The operator of a sandblast cabinet reaches in through two ports in its 1.5 mm front panel, and this ring lines one port, carries the glove and keeps dust in. Measured from the port's centre and the panel's outer face, the panel has a 177 mm hole, a foam ring of 179 mm inside and 196 mm outside diameter lies on the panel and must be closed from 5.5 to 3.7 mm, and the rubber glove, with a 176 mm cuff, is held inside the chamber by a 12 mm wide hose clip; the other port's centre is 346 mm away. Bare forearms rest on the edge for hours, at least 165 mm must stay clear for the arm, and 6,000 rings a year are needed.

The ring joins a flange outside the panel to a sleeve that passes through it. The sleeve is 176 mm across to suit the cuff and reaches 42 mm in from the panel's face, which leaves room for the clip with sleeve on both sides of it. I give it only about 0.6° of draft: under the 12 mm clip the radius changes by 0.13 mm, so the clip has little tendency to creep off.

The flange is 234 mm across and hollow behind, with 3 mm walls. Solid, it would be 6.7 mm thick and would sink and warp in the mould. The hollow takes the foam.

Six bosses stand on the panel and fix the gap at 3.7 mm, however tight the M4 screws are. They lie on a 206 mm circle, outside the foam, so dust does not reach the screw holes.

The bore is 170 mm, and its front edge is rounded to 4 mm for the forearms. Moulding in ABS makes all this in one piece.

A bare forearm that reaches down to the work bears on the sleeve's inner end too, and the glove rubs over it. Square edges would dig into the arm and wear the rubber, so both are rounded to 1.4 mm. That is almost all that the 3 mm wall allows: a flat of 0.2 mm is left between them.

The model, in build123d:

```python
"""Glove ring. A hollow flange for the seal, and a sleeve through the panel for the cuff."""

from math import radians, sin, tan
from build123d import *

FOAM_GAP = 3.7
M4_HOLE = 4.5
RING_WALL = 3
SLEEVE_DRAFT = 0.7
ROOT_R = 1.5
SLEEVE_END_R = 1.4  # for forearm and glove; just under half the wall
RING_D, RING_BORE, RING_BOLT_CIRCLE, RING_SLEEVE, RING_EDGE_R = 234, 170, 206, 42, 4
SLEEVE_R = RING_BORE / 2 + RING_WALL
SLEEVE_LEAN = RING_SLEEVE * tan(radians(SLEEVE_DRAFT))
ON_BASE = (Align.CENTER, Align.CENTER, Align.MIN)


def sind(angle):
    return sin(radians(angle))


def tand(angle):
    return tan(radians(angle))


def spot(place, x=0, y=0, z=0):
    """A point of a placed piece, in the product."""
    return (place * Pos(x, y, z)).position


def way(place, x=0, y=0, z=1):
    """A direction of a placed piece, in the product."""
    return spot(place, x, y, z) - spot(place)


def contour(corners):
    """A closed wire through corners (x, y) or (x, y, radius)."""
    points, runs = [Vector(c[0], c[1]) for c in corners], []
    for k, (corner, point) in enumerate(zip(corners, points)):
        back, on = (points[k - 1] - point).normalized(), (points[(k + 1) % len(points)] - point).normalized()
        radius, half = corner[2] if len(corner) > 2 else 0, back.get_angle(on) / 2
        crown = point + (back + on).normalized() * (radius / sind(half) - radius) if radius else None
        runs.append((point + back * (radius / tand(half)), crown, point + on * (radius / tand(half))))
    edges = []
    for k, (start, crown, end) in enumerate(runs):
        if (start - runs[k - 1][2]).length > 1e-5:
            edges.append(Edge.make_line(runs[k - 1][2], start))
        if crown is not None:
            edges.append(Edge.make_three_point_arc(start, crown, end))
    return Wire(edges)


def turned(profile, at=Location(), mode=Mode.ADD):
    """Revolves a profile of (r, z) or (r, z, radius) about z."""
    with BuildSketch(Plane(at * Location(Plane.XZ))) as sketch:
        add(Face(contour(profile)))
    return revolve(sketch.sketch, Axis(spot(at), way(at)), mode=mode)


def boss(diameter, start, end, *places, mode=Mode.ADD):
    with Locations(*[place * Pos(0, 0, (start + end) / 2) for place in places or [Location()]]):
        Cylinder(diameter / 2, abs(end - start), mode=mode)


def bore(diameter, start, end, *places):
    boss(diameter, start, end, *places, mode=Mode.SUBTRACT)


RING_BOLTS = [Rot(0, 0, angle) * Pos(RING_BOLT_CIRCLE / 2, 0) for angle in range(0, 360, 60)]
RING_HEIGHT = FOAM_GAP + RING_WALL

r, inside = RING_D / 2, RING_BORE / 2
with BuildPart() as ring:
    turned([(r, 0), (r - 0.3, RING_HEIGHT, RING_EDGE_R), (inside, RING_HEIGHT, RING_EDGE_R), (inside - SLEEVE_LEAN, -RING_SLEEVE, SLEEVE_END_R),
            (SLEEVE_R - SLEEVE_LEAN, -RING_SLEEVE, SLEEVE_END_R),
            (SLEEVE_R, FOAM_GAP, ROOT_R), (r - RING_WALL - 0.2, FOAM_GAP, RING_EDGE_R / 2), (r - RING_WALL, 0)])
    with Locations(*RING_BOLTS):
        Cone(4.4, 4.6, FOAM_GAP, align=ON_BASE)
    fillet(ring.edges().filter_by_position(Axis.Z, FOAM_GAP - 0.01, FOAM_GAP + 0.01).group_by(SortBy.LENGTH)[0], ROOT_R)
    bore(M4_HOLE, 0, RING_HEIGHT, *RING_BOLTS)

result = ring.part
```
